A hand lever pulls a drive tray into its bay, locks it and pushes it out again. It turns on a 2 mm pin in a slot 6.7 high; from that pin, with the lever shut, the bay's wall lies 5 to 6 outboard, its front 5.5 ahead, and its window begins 2.5 ahead, 4 mm deep. Inboard, a rib stops the lever 5.4 ahead at 59.8, and a release button's hook waits 5.5 ahead, from 77.1 to 79.1; free room reaches 12.9 behind the pin, from 69 to the button, at 76.4 to 79.7. The tray's face is at most 16.2 ahead. A stop meets the lever at 82 degrees open. A coil spring round the pin, 6.5 across and 3.7 high, has a leg on the lever and one that stays on the tray's bezel, 3 behind the pin and reaching 10 inboard. Loads are 60 N from the window's edge and 25 N by hand at the tip against the open stop. Flame class V-0; 100,000 a year.

The window's edge and the hand work on one rigid piece with a ratio of about 13, so I mould it in polycarbonate V0, 6.4 thick, pulled along the pin, with a slide from behind for the arm's channel.

A solid heel, 6.7 wide, reaches 7.5 outboard and pulls in the window. Ahead of the pin a shoulder with a hollow flank swings out and pushes on the wall's front when the lever opens.

The arm is channelled from behind and leaves walls of about 1.5. At 25 N on the tip, its section near the hub sees 25 × 58 = 1,450 Nmm, or about 18 MPa at a section modulus of 81 mm³.

At the tip a flat barb points backwards. Its long edge turns the button aside, and its corner catches behind the hook. The catching face leans 5 degrees, so that the pull draws the hook in. Held by 60 N at the heel, it carries 60 × 6/78 = 4.6 N. The barb's nose tapers, so it finds its way in if the tip droops.

The hub is cored from below, 4 deep, round a post for the spring.

The part in CadQuery (millimetres):

```python
"""Lever. The numbers below are in the tray's x and y: +x is the rear, +y inboard, and the pin stands at LEVER_PIVOT.
The finished part is moved so that the pin's axis is the origin, with the lever's underside at z = 0."""

from math import radians, tan
import cadquery as cq

DRAFT = 0.6
NOSE_X = -33.2
WALL = 1.5
LEAN = tan(radians(DRAFT))
NEAR_Y = -53.5
FAR_Y = 54.3
FRONT = [(-28.2, NEAR_Y), (-31.9, -38), (-33, -23), (-31, 0), (-28.2, FAR_Y)]
PIN_D = 2
PIN_PLAY = 0.15
LEVER_PIVOT = (-17, -48.5)
LEVER_H = 6.4
HEEL_BACK = 4.2
HUB_FRONT, HUB_BACK, HUB_END, HUB_ROOM = 4.7, 5.5, -37.8, 4  # from the pin to the hub's sides; end and depth of its pockets
HUB_CORNER = (-13.45, -52.7)  # the hub's lower side runs on to here, inside the heel
LEVER_BACK = -22.5
BACK_SLOPE = 35
LEVER_TIP = 28.2
HEEL = (-19.5, -56)
SHOULDER = [(-40, -45), (-25.6, -45.5, 1), (-25.6, -49.1, 0.6), (-23.6, -49.1, 2), (-21.2, -48.1)]  # its hollow flank pushes the bay's front squarely
CHANNEL_END, LIP_T = 14, 2
LIP = [(-27, 18), (-27.75, LEVER_TIP - 1.2), (-30.6, 30.6, 0.3), (-30.2, 25, 8), (-28.4, 18)]
LIP_ROOT = (-29.2, -27, 26, LEVER_TIP)  # carries the lever's end face on to the lip
BARB_T, BARB_Y, BARB_NOSE, BARB_LEAD = 3.2, (20.8, 30.6), (-6.3, 25.6), (4, 0.8)  # lead: length and rise of the nose's taper, above and below
BARB_STEP, BARB_MARK, UNDERCUT = (LEVER_H - BARB_T) / 2, (-17, 23.6), tan(radians(5))  # the catching face leans so that the lever's pull holds the hook in
COIL_R = 2.95
COIL_WIRE = 0.55
LEG = 10
LEG_ANGLE = 105


def rounded(face, corner, radius):
    """The face with its vertex nearest to corner filleted."""
    vertex = min(face.Vertices(), key=lambda v: (v.Center() - cq.Vector(*corner)).Length)
    return face.fillet2D(radius, [vertex])


def outline(corners):
    """A face through corners (u, v) or (u, v, radius)."""
    face = cq.Face.makeFromWires(cq.Wire.makePolygon([cq.Vector(*c[:2]) for c in corners], close=True))
    for u, v, radius in (c for c in corners if len(c) == 3):
        face = rounded(face, (u, v), radius)
    return face


def disc(center, radius):
    """A round face."""
    return cq.Face.makeFromWires(cq.Wire.makeCircle(radius, cq.Vector(*center), cq.Vector(0, 0, 1)))


def span(u0, u1, v0, v1, radius=None):
    """The corners of a rectangle."""
    return [(u, v, radius) if radius else (u, v) for u, v in ((u0, v0), (u1, v0), (u1, v1), (u0, v1))]


def drafted(faces, height, angle=DRAFT):
    """Faces extruded upward, with walls that lean in by angle."""
    return cq.Workplane("XY").newObject(faces).extrude(height, taper=angle)


def post(radius, height, lean=LEAN):
    """A round post on the origin that widens upward by lean."""
    return cq.Workplane(obj=cq.Solid.makeCone(radius, radius + height * lean, height))


def front_room():
    """The outline of all that lies ahead of the S-curved front."""
    return (
        cq.Workplane("XY")
        .moveTo(*FRONT[0])
        .threePointArc(FRONT[1], FRONT[2])
        .tangentArcPoint(FRONT[3], relative=False)
        .tangentArcPoint(FRONT[4], relative=False)
        .lineTo(2 * NOSE_X, FAR_Y)
        .lineTo(2 * NOSE_X, NEAR_Y)
        .close()
        .val()
    )


def lever_arm():
    """The lever in plan, from its hub to its tip."""
    (x, y), slope = LEVER_PIVOT, radians(BACK_SLOPE)
    corner = y + HUB_BACK * tan(slope / 2)
    waist = corner + (x + HUB_BACK - LEVER_BACK) / tan(slope)
    plan = outline([HUB_CORNER, (x + HUB_BACK, y - 1.2, 3), (x + HUB_BACK, corner, 4), (LEVER_BACK, waist, 35), (LEVER_BACK, LEVER_TIP),
                    (SHOULDER[0][0], LEVER_TIP), *SHOULDER])
    plan = plan.cut(cq.Face.makeFromWires(front_room())).Faces()[0]
    return rounded(plan, (-30, -45), 3.5)


def lever_body():
    """The lever before it is cored out, in the tray's own x and y."""
    (x, y), (heel_x, heel_y), (near, far), (nose_x, nose_y) = LEVER_PIVOT, HEEL, BARB_Y, BARB_NOSE
    root = outline([(heel_x, heel_y + 1), HUB_CORNER, LEVER_PIVOT, (heel_x, y)])  # of the heel
    plan = lever_arm().fuse(root, disc(LEVER_PIVOT, HUB_FRONT)).clean().Faces()[0]
    for notch, radius in (((x - HUB_FRONT, y), 0.6), ((heel_x, y - HUB_FRONT), 1)):
        plan = rounded(plan, notch, radius)
    heel = outline([(heel_x, heel_y, 0.6), (x + HEEL_BACK, heel_y, 1.4), (x + HEEL_BACK, y), (heel_x, y)])
    body = (
        drafted([plan], LEVER_H)
        .union(drafted([heel], LEVER_H))
        .faces(">Z").edges().fillet(0.35)
        .union(drafted([outline(LIP)], LIP_T))
        .union(drafted([outline(span(*LIP_ROOT))], LIP_T))
    )

    # barb: its long far edge turns the button aside, and its corner catches behind the button's hook
    barb = outline([(LEVER_BACK - 1, near - 5), (LEVER_BACK, near - 5), (LEVER_BACK, near, 4), (nose_x + 1.3, near, 2.5), (nose_x, nose_y, 2.5),
                    (*catch_face(far), 0.2), catch_face(LEVER_TIP), (LEVER_BACK - 1, LEVER_TIP - 1)])
    lead = barb_lead()
    mark = cq.Workplane("XY", origin=(*BARB_MARK, BARB_STEP + BARB_T)).circle(1).extrude(-0.1)
    return (
        body.union(cq.Workplane("XY").newObject([barb]).extrude(BARB_T).translate((0, 0, BARB_STEP)))
        .cut(lead)
        .cut(lead.mirror("XY", (0, 0, LEVER_H / 2)))
        .cut(mark)
    )


def catch_face(y):
    """The point at y of the face on which barb and hook meet."""
    return LEVER_BACK - (y - LEVER_TIP) * UNDERCUT, y


def barb_lead():
    """What the taper takes from the underside of the barb's nose."""
    (length, rise), end = BARB_LEAD, BARB_NOSE[0] + 1
    return (
        cq.Workplane("XZ", origin=(0, BARB_Y[1], 0))
        .polyline([(end - length, BARB_STEP), (end, BARB_STEP), (end, BARB_STEP + rise)])
        .close()
        .extrude(BARB_Y[1] - BARB_Y[0] + 1)
    )


def lever_channel():
    """The channel along the arm's back; it widens toward the rear and leaves a wall along the curved front."""
    length = CHANNEL_END - HUB_END - WALL
    front = cq.Face.makeFromWires(front_room().offset2D(WALL)[0])
    return (
        cq.Workplane("YZ", origin=(NOSE_X, CHANNEL_END - length / 2, LEVER_H / 2))
        .placeSketch(cq.Sketch().rect(length, BARB_T).vertices().fillet(0.5))
        .extrude(-NOSE_X, taper=-DRAFT)
        .cut(cq.Workplane("XY").newObject([front]).extrude(LEVER_H))
    )


leg_face, arbor = COIL_R + COIL_WIRE / 2, COIL_R - COIL_WIRE / 2 - 0.15
to_pivot = (-LEVER_PIVOT[0], -LEVER_PIVOT[1], 0)

# pockets: in the hub, each side of the rib that the spring's leg bears on, and in the tip
rib = outline(span(-LEG, 2 * LEG, leg_face - 0.1, leg_face + 1.2)).moved(cq.Location((*LEVER_PIVOT, 0), (0, 0, 1), LEG_ANGLE))
inside = cq.Face.makeFromWires(lever_arm().outerWire().offset2D(-WALL)[0])
rooms = inside.cut(outline(span(NOSE_X, 0, HUB_END, CHANNEL_END + WALL)), disc(LEVER_PIVOT, leg_face + 1.8), rib)
pockets = [
    cq.Face.makeFromWires(wire.offset2D(0.6)[0])
    for room in rooms.Faces()
    for wire in room.outerWire().offset2D(-0.6)
]

# room for the coil, round an arbor
coil_room = (
    post(leg_face + 0.4, HUB_ROOM, -LEAN)
    .union(drafted([outline(span(0, LEG + 0.4, leg_face - 1.3, leg_face, 0.3))], HUB_ROOM).rotate((0, 0, 0), (0, 0, 1), LEG_ANGLE))
    .union(drafted(pockets, HUB_ROOM).translate(to_pivot))
    .cut(post(arbor, HUB_ROOM))
)

# for the leg that stays on the bezel
leg_room = drafted([outline(span(0, LEG, -leg_face - 0.2, LEG))], 2 * COIL_WIRE).cut(post(COIL_R, 2 * COIL_WIRE))

result = (
    lever_body()
    .cut(lever_channel())
    .translate(to_pivot)
    .cut(coil_room)
    .cut(leg_room)
    .faces(">Z")
    .workplane(origin=(0, 0, LEVER_H))
    .cskHole(PIN_D + PIN_PLAY, PIN_D + 0.6, 90)
)
```
